Under the housing of a pneumatic rotary table, a cover must press a rubber gasket over air grooves that carry 0.7 MPa. It lies in a channel 70 mm long, 22 wide and 2.2 deep and may not stand out of it, because the housing is bolted to a flat machine face. Measured along the centre line from the table axis, four M2 countersunk screws with 4.48 mm heads sit at ±11 and ±32 mm. Mounting screws up to M5 pass at ±21.5 mm, and a 3 mm tube passes at the axis. Gasket and air together pull on an inner screw with an estimated 590 N at most. The place is dry and indoors; 5,000 are needed a year.

Stiffness decides the material: where the cover bows between screws, the gasket loses its squeeze. Steel is three times as stiff as aluminium at the same thickness, so I use DC01, 2 mm thick, which leaves 0.2 mm of the channel's depth free.

The outline is 69.8 × 21.7 mm, with 0.1 mm of play at each end and 0.15 mm at each side. It is a flat part with round holes, so at this volume it is blanked and pierced, then countersunk and zinc-plated against rust.

The screw holes are 2.4 mm with 90° sinks 4.5 mm across, so the heads end flush. The sinks go 1.05 mm deep and leave 0.95 mm of straight hole below. Holes of 5.5 mm clear the mounting screws, and a 6 mm hole clears the tube.

CAD program (CadQuery, mm):

```python
"""Base plate."""

import cadquery as cq

MOUNT_SPACING = 43
PLATE_L, PLATE_W, PLATE_T, PLATE_CORNER = 69.8, 21.7, 2, 0.5
PLATE_SCREWS_X = (-32, -11, 11, 32)
PLATE_SCREW_HOLE = 2.4
PLATE_SINK_D = 4.5
PLATE_MOUNT_D, PLATE_CENTRE_D = 5.5, 6

plate = (
    cq.Workplane("XY")
    .box(PLATE_L, PLATE_W, PLATE_T, centered=(True, True, False))
    .edges("|Z")
    .fillet(PLATE_CORNER)
    .faces(">Z")
    .workplane(origin=(0, 0, 0))
    .hole(PLATE_CENTRE_D)
    .faces(">Z")
    .workplane(origin=(0, 0, 0))
    .pushPoints([(-MOUNT_SPACING / 2, 0), (MOUNT_SPACING / 2, 0)])
    .hole(PLATE_MOUNT_D)
    .faces("<Z")
    .workplane(origin=(0, 0, 0))
    .pushPoints([(x, 0) for x in PLATE_SCREWS_X])
    .cskHole(PLATE_SCREW_HOLE, PLATE_SINK_D, 90)
)

result = plate
```
